The robot's face and crest are yours: they cover the front of the camera and the top of the head. 300 a year.

Dimensions run from the middle of the head's tilt axis, x sideways, y back, z up. A plate inside has its front face at y = −13.5, with 2.4 mm holes at x = ±16.8, z = 12, for 2.2 × 6.5 mm tapping screws from behind; the plate is 1.5 mm thick. The camera board fills x ±12.5, z −9.5 to 15.5, back to front y −18 to −19.6. Its lens is 14 mm across, at z = 3, and ends at y = −43. The tilt servo reaches up to z = 33 between y ±12.

Two side shells adjoin. On top they begin at x = ±12.15. Seen from the front, the face's edge runs through (9, −8.5), (12.5, 3) and (30, 8). At the back, below z = 36, the shells close the head alone.

It takes knocks when the robot falls forward. Indoor use.

Crest, brow and face in one piece mean undercuts and sharp facets. PA12 powder printing makes these without a mould, which suits 300 a year. It is built show face up, then smoothed and painted. The wall is 1.8 mm.

**Fixing.** Two 5 mm posts run back from the face to the plate at y = −13.5, so a blow passes straight into the plate. The screws enter from behind and leave the face clean. They pass the 1.5 mm plate and have 5 mm in a 1.7 mm pilot hole.

**Lens.** The hole is 14.6 mm, 0.3 mm clear all round, so the fitted mask doesn't touch the lens.

**Joints.** On top the mask ends at x = ±12, which leaves 0.15 mm to each side shell for print scatter and paint. Under the brow the joint is cut square to the wall, because a slanting cut would leave a feather edge that chips.

**Top.** The crest rises to z = 49, with three shallow notches across its ridge. Behind, the piece stops at z = 36, where the shells take over.

The model, in FreeCAD:

```python
"""Head mask."""

import math
import FreeCAD as App
import Part
from FreeCAD import Vector

T = 1.5
TAPPING_PILOT = 1.7  # for ST2.2 in nylon
ARM_W = 24
SHELL_WALL = 1.8
HEAD_X = 22.5
HEAD_BACK = 16
HEAD_SEAM = 12
SKULL = [(HEAD_SEAM, -37.5, 17), (HEAD_SEAM, -37.5, 27), (HEAD_SEAM, -17.5, 43), (HEAD_SEAM, HEAD_BACK, 43), (HEAD_X, -29.5, 14), (HEAD_X, -29.5, 22), (HEAD_X, -14.5, 34), (HEAD_X, HEAD_BACK, 34),
         (HEAD_X, HEAD_BACK, 11), (HEAD_X, -23.5, 11), (HEAD_SEAM, -31.5, 15)]
CREST = [(7.2, -41.5, 27), (7.2, -32.5, 41), (7.2, -15.5, 47.5), (7.2, HEAD_BACK, 47.5), (8.5, -40, 21), (10, -37, 17), (HEAD_SEAM, -37.5, 17), (HEAD_SEAM, -38, 27), (HEAD_SEAM, -30, 37), (HEAD_SEAM, -17.5, 43.5),
         (HEAD_SEAM, HEAD_BACK, 43.5), (HEAD_SEAM, HEAD_BACK, 17)]
RIDGE = [(4, -28, 44), (4, -14.5, 49), (4, HEAD_BACK, 49), (5.5, -31.5, 41), (5.5, -15.5, 46.5), (5.5, HEAD_BACK, 46.5)]
RIDGE_NOTCHES, RIDGE_NOTCH = (3, 8, 13), (1.5, 48)  # places along the ridge; width and floor
FACE = [(12.5, -32.5, 20), (12.5, -32.5, -8.5), (21.5, -24.5, 20), (21.5, -24.5, -8.5), (21.5, -10, 20), (21.5, -10, -8.5)]
FACE_OUTLINE = [(9, -8.5), (12.5, 3), (30, 8), (30, 10.5), (HEAD_SEAM, 16)]
BROW_JOINT = [(x, v, z + up) for x, y, z in ((HEAD_SEAM, -35.6, 15.5), (HEAD_X - SHELL_WALL, -28.7, 12.9)) for up in (0, 2.6) for v in (y + up / 2, -23.5)]
NAPE = [(-26.5, -13), (-18.5, -11), (-16, -5), (HEAD_BACK, 13.5)]  # the shells' lower edge
LENS_Z = 3
LENS_D = 14
MASK_SCREW = (16.8, 12)
EPS = 1e-6


def polygon(points):
    """A face through the points."""
    return Part.Face(Part.makePolygon([*points, points[0]]))


def flipped(corners):
    return [(-c[0], *c[1:]) for c in reversed(corners)]


def both(half):
    """A symmetric outline from its half."""
    return half + flipped(half)


def post(start, end, at, d):
    """A cylinder along y, at (x, z)."""
    return Part.makeCylinder(d / 2, end - start, Vector(at[0], start, at[1]), Vector(0, 1, 0))


def block(x0, x1, y0, y1, z0, z1):
    return Part.makeBox(x1 - x0, y1 - y0, z1 - z0, Vector(x0, y0, z0))


def hull_planes(points):
    """The planes of the convex hull's facets, as outward normals and distances from the origin."""
    planes = []
    for i, a in enumerate(points):
        for j in range(i + 1, len(points)):
            for k in range(j + 1, len(points)):
                normal = (points[j] - a).cross(points[k] - a)
                if normal.Length < EPS:
                    continue
                normal.normalize()
                heights = [(p - a).dot(normal) for p in points]
                if max(heights) > EPS:
                    if min(heights) < -EPS:
                        continue
                    normal = normal * -1
                distance = a.dot(normal)
                if not any((normal - n).Length < EPS and abs(distance - d) < EPS for n, d in planes):
                    planes.append((normal, distance))
    return planes


def plane_corners(planes):
    """The points where three planes meet on the body that they enclose."""
    found = []
    for i, (n1, d1) in enumerate(planes):
        for j in range(i + 1, len(planes)):
            n2, d2 = planes[j]
            for k in range(j + 1, len(planes)):
                n3, d3 = planes[k]
                det = n1.dot(n2.cross(n3))
                if abs(det) < EPS:
                    continue
                p = (n2.cross(n3) * d1 + n3.cross(n1) * d2 + n1.cross(n2) * d3) * (1 / det)
                if any(p.dot(n) > d + EPS for n, d in planes):
                    continue
                if all((p - q).Length > 10 * EPS for q in found):
                    found.append(p)
    return found


def faceted(corners, inset=0, symmetric=True):
    """The convex body over the corners and their mirror images, with every facet moved in by inset."""
    points = [Vector(*c) for c in corners + flipped(corners) * symmetric]
    planes = [(n, d - inset) for n, d in hull_planes(points)]
    vertices = plane_corners(planes)
    faces = []
    for normal, distance in planes:
        rim = [p for p in vertices if abs(p.dot(normal) - distance) < 10 * EPS]
        if len(rim) < 3:
            continue
        centre = Vector(0, 0, 0)
        for p in rim:
            centre = centre + p * (1 / len(rim))
        u = rim[0] - centre
        u.normalize()
        v = normal.cross(u)
        rim.sort(key=lambda p: math.atan2((p - centre).dot(v), (p - centre).dot(u)))
        faces.append(polygon(rim))
    return Part.Solid(Part.Shell(faces))


def head_room():
    """What the three head shells leave free inside and below."""
    shells = [faceted(c, SHELL_WALL) for c in (SKULL, CREST, FACE)]
    outline = [*NAPE, (30, NAPE[-1][1]), (30, -30), (NAPE[0][0], -30)]
    below = polygon([Vector(-30, y, z) for y, z in outline]).extrude(Vector(60, 0, 0))
    inside = block(SHELL_WALL - HEAD_X, HEAD_X - SHELL_WALL, -22.1, 20, -20, 15)
    return shells[0].multiFuse([*shells[1:], below, inside]).removeSplitter()


def mask_zone():
    """The share of the head that is the mask's: crest, brow and face."""
    crest = block(-HEAD_SEAM, HEAD_SEAM, -50, 20, 15, 55)
    face = polygon([Vector(x, -23.5, z) for x, z in both(FACE_OUTLINE)]).extrude(Vector(0, -25, 0))
    brow = [faceted(c, symmetric=False) for c in (BROW_JOINT, flipped(BROW_JOINT))]
    return crest.multiFuse([face, *brow]).removeSplitter()


(x, z), (wide, floor) = MASK_SCREW, RIDGE_NOTCH
post_limit = faceted(FACE, SHELL_WALL / 2)
posts = [post(-30, -ARM_W / 2 - T, (s * x, z), 5).common(post_limit) for s in (-1, 1)]

skull, crest, ridge, face = [faceted(c) for c in (SKULL, CREST, RIDGE, FACE)]
part = skull.multiFuse([crest, ridge, face]).removeSplitter()
part = part.common(mask_zone())
part = part.cut(head_room())
part = part.cut(block(-HEAD_SEAM - 1, HEAD_SEAM + 1, 10, 20, 10, 36))
for y in RIDGE_NOTCHES:
    part = part.cut(block(-HEAD_SEAM, HEAD_SEAM, y - wide / 2, y + wide / 2, floor, floor + 2))
part = part.multiFuse(posts).removeSplitter()
for s in (-1, 1):
    part = part.cut(post(-21, -10, (s * x, z), TAPPING_PILOT))
part = part.cut(post(-40, -25, (0, LENS_Z), LENS_D + 0.6))

result = part.removeSplitter()
Part.show(result)
```
